The last gear of a micro servo also carries the user's horn. Datum: underside of its ball bearing, 5 x 8 x 2, z = 0.

- Driver: 9 teeth, module 0.3, 20 degrees, shifted +0.55, axis 5.7 mm away towards +x, full teeth from z = -5.7 to -2.9. Other gears turn below z = -5.6.
- Horn: 20-tooth spline, 4.9 over tips, 4.3 at the roots, 3 mm deep, M2 screw. The case ends at z = 3.0.
- A hardened shaft from below carries the angle sensor: round 1.49 up to z = -3.2, then a knurled D, 1.3 and 1.1 across its flat, up to z = -1.7. A fixed bush from z = -12.6 to -10.6 guides it, and takes its thrust under a collar.
- Fixed stop shoulders lie 71 degrees either side of +x, from z = -2.65 to 0, inner radius 4.03, in a room of radius 5.0. Travel is ±90 degrees.

Stall is 0.245 N m. The horn pulls 24.5 N sideways and pushes 17 N down. 100,000 yearly.

Teeth, stop and spline must keep their angles to each other, so they are one piece. Metal injection moulding forms them together; only thread, pilot and journal are finished afterwards.

The wheel has 29 teeth, to make 38 with the driver, and a 2.6 mm face. 60 N on the flanks gives about 1,500 MPa, hence case-hardened steel. The teeth are thinned by just 0.03 mm, because play here shows fully at the horn.

The stop lug reaches 4.92 mm radius and is 24 degrees wide, so it meets the shoulders at 97 degrees. It stands on teeth that never mesh.

A 4.99 mm journal slips into the bearing, and a 5.8 mm hub below takes an upward pull on the inner ring. The spline stands 3.5 mm out of the case and has an M2 thread.

In the socket, a 1.5 mm round pilot takes the shaft's bending. The D behind it is 0.05 mm tight on the knurl, and its floor passes the downward push to the shaft's end. The socket is filled with stop-off paste while the gear is carburised, because the knurl can't bite into a hard case of about 60 HRC. Quenching brings the bare steel there to about 40 HRC, which a knurl of 50 HRC, as in hardened 420 stainless steel, still bites into. The paste is washed out before the pilot is finished, so that the shaft's end reaches the floor. Nickel plating protects the open spline.

CAD program (build123d, mm):

```python
"""Output gear, drawn from its own underside, which lies at z = -5.5 from the bearing's.

The levels z_board_seat to z_bearing count from the servo's underside.
"""

import math
from build123d import *

draft = 0.55
deck_t = 1.1
recess_h = 1.1
module = 0.3
shift, topping, pressure_angle, root_round = 0.55, 0.15, 20, 0.06
slow_wheel = 29
first_wheel_t, second_wheel_t, third_wheel_t, output_t = 1.0, 1.0, 1.7, 2.6
output_backlash = 0.03
gear_gap = 0.2
lead_in = 0.3
shaft_seat = 1.5
key_d = 1.3
key_across = 1.1
output_float = 0.1
motor_l = 12
board_t = 0.8
seat_roof = 0.9
pip_h = 0.1
z_board_seat = recess_h + seat_roof
z_board = z_board_seat + pip_h
z_motor = z_board + board_t
z_under_deck = z_motor + motor_l
z_deck = z_under_deck + deck_t
z_first = z_deck + gear_gap
z_second = z_first + first_wheel_t + gear_gap
z_third = z_second + second_wheel_t + gear_gap
z_output = z_third + third_wheel_t + gear_gap
spline_d, spline_root, spline_teeth, spline_l = 4.9, 4.3, 20, 3.9  # micro servo horn spline, 20 teeth
spline_land, spline_chamfer, z_spline_end = 0.12, 0.35, 32.5
output_h = z_spline_end - z_output
horn_thread, horn_thread_l, horn_drill, horn_drill_l, horn_sink = 2.0, 3.6, 1.6, 4.6, 2.6  # M2 horn screw
z_bearing = 26
journal_d = 4.99
hub_d, hub_h = 5.8, z_bearing - output_float - z_output
socket_l, socket_pilot_l, socket_press = 3.8, 2.4, 0.05  # a round pilot takes the shaft's bending, and the knurl bites into the D behind it
lug_r, lug_half_angle, lug_h = 4.92, 12, hub_h - output_float
ON_BASE = (Align.CENTER, Align.CENTER, Align.MIN)


def level(z):
    return Plane.XY.offset(z)


def lean(height):
    """How far a drafted wall moves in over a height."""
    return height * math.tan(math.radians(draft))


def polar(r, angle):
    return (r * math.cos(angle), r * math.sin(angle))


def tip_d(teeth, shifted):
    """Outside diameter of a gear; pinions are topped to keep a land."""
    return module * (teeth + 2 + 2 * shifted - (2 * topping if shifted > 0 else 0))


def gear_outline(teeth, shifted, thinned=0.0):
    """Involute spur teeth with rounded roots, one of them on +X."""
    alpha = math.radians(pressure_angle)
    pitch_r = module * teeth / 2
    base_r, root_r, tip_r = pitch_r * math.cos(alpha), pitch_r - module * (1.25 - shifted), tip_d(teeth, shifted) / 2
    thickness = module * (math.pi / 2 + 2 * shifted * math.tan(alpha)) - thinned

    def half(r):
        roll = math.acos(min(base_r / r, 1))
        return thickness / (2 * pitch_r) + math.tan(alpha) - alpha - math.tan(roll) + roll

    radii = (base_r, (2 * base_r + tip_r) / 3, tip_r)
    foot_r, round_angle = math.sqrt(root_r * (root_r + 2 * root_round)), half(base_r) + math.asin(root_round / (root_r + root_round))
    step = 2 * math.pi / teeth
    with BuildLine() as tooth:
        for side in (-1, 1):
            ThreePointArc(*[polar(r, side * half(r)) for r in radii])
            flank = Line(polar(base_r, side * half(base_r)), polar(foot_r, side * half(base_r)))
            TangentArc(flank @ 1, polar(root_r, side * round_angle), tangent=flank % 1)
        ThreePointArc(*[polar(tip_r, side * half(tip_r)) for side in (-1, 0, 1)])
        ThreePointArc(*[polar(root_r, a) for a in (round_angle, step / 2, step - round_angle)])
    with BuildSketch() as outline:
        make_face([edge.rotate(Axis.Z, k * 360 / teeth) for k in range(teeth) for edge in tooth.edges()])
    return outline.sketch


def sector(r, middle, half_angle):
    """A slice of a circle about the origin; angles in degrees."""
    ends = [polar(r, math.radians(middle + side * half_angle)) for side in (-1, 0, 1)]
    with BuildSketch() as shape:
        with BuildLine():
            ThreePointArc(*ends)
            Polyline(ends[-1], (0, 0), ends[0])
        make_face()
    return shape.sketch


def spline_grooves():
    """All that lies outside the serrations of the horn spline, which have draft."""
    step = 2 * math.pi / spline_teeth
    with BuildPart() as outside:
        with Locations((0, 0, output_h - spline_l)):
            Cylinder(spline_d, spline_l, align=ON_BASE)
        for z, less in ((output_h - spline_l, 0), (output_h, lean(spline_l))):
            with BuildSketch(level(z)):
                Polygon(*[polar(d / 2 - less, (k + part) * step + side * spline_land / d)
                          for k in range(spline_teeth) for d, part in ((spline_d, 0), (spline_root, 0.5)) for side in (-1, 1)], align=None)
        loft(ruled=True, mode=Mode.SUBTRACT)
    return outside.part


def flatted(d, across):
    """A round with one flat, on +X."""
    with BuildSketch() as shape:
        Circle(d / 2)
        with Locations((across, 0)):
            Rectangle(d, d, mode=Mode.SUBTRACT)
    return shape.sketch


stock = 0.0
thread = horn_thread

journal_r, z_spline = journal_d / 2, output_h - spline_l
with BuildPart() as gear:
    extrude(gear_outline(slow_wheel, -shift, output_backlash), amount=output_t)
    with BuildSketch(Plane.XZ):
        Polygon((0, output_t), (hub_d / 2 + lead_in, output_t), (hub_d / 2 + lean(hub_h), output_t + lead_in), (hub_d / 2, hub_h), (journal_r + 1.5 * stock, hub_h),
                (journal_r + stock, z_spline), (journal_r, z_spline + stock), (journal_r, output_h - spline_chamfer), (journal_r - spline_chamfer, output_h), (0, output_h), align=None)
    revolve(axis=Axis.Z)
    add(spline_grooves(), mode=Mode.SUBTRACT)

    # The stop lug stands on teeth that never come into mesh
    extrude(sector(lug_r, 180, lug_half_angle), amount=lug_h, taper=draft)

    # Thread for the horn screw
    with Locations((0, 0, output_h)):
        CounterSinkHole(thread / 2, horn_sink / 2, horn_thread_l, counter_sink_angle=90)
        Hole(horn_drill / 2, horn_drill_l)

    # The socket: a lead-in, a round pilot, then the D, whose floor stands on the shaft's end; stop-off paste keeps it soft in carburising
    Cone(shaft_seat / 2 + lead_in, 0, shaft_seat / 2 + lead_in, align=ON_BASE, mode=Mode.SUBTRACT)
    Cylinder((shaft_seat - stock) / 2, socket_pilot_l, align=ON_BASE, mode=Mode.SUBTRACT)
    extrude(flatted(key_d - socket_press, key_across - socket_press), amount=socket_l, mode=Mode.SUBTRACT)

result = gear.part
```
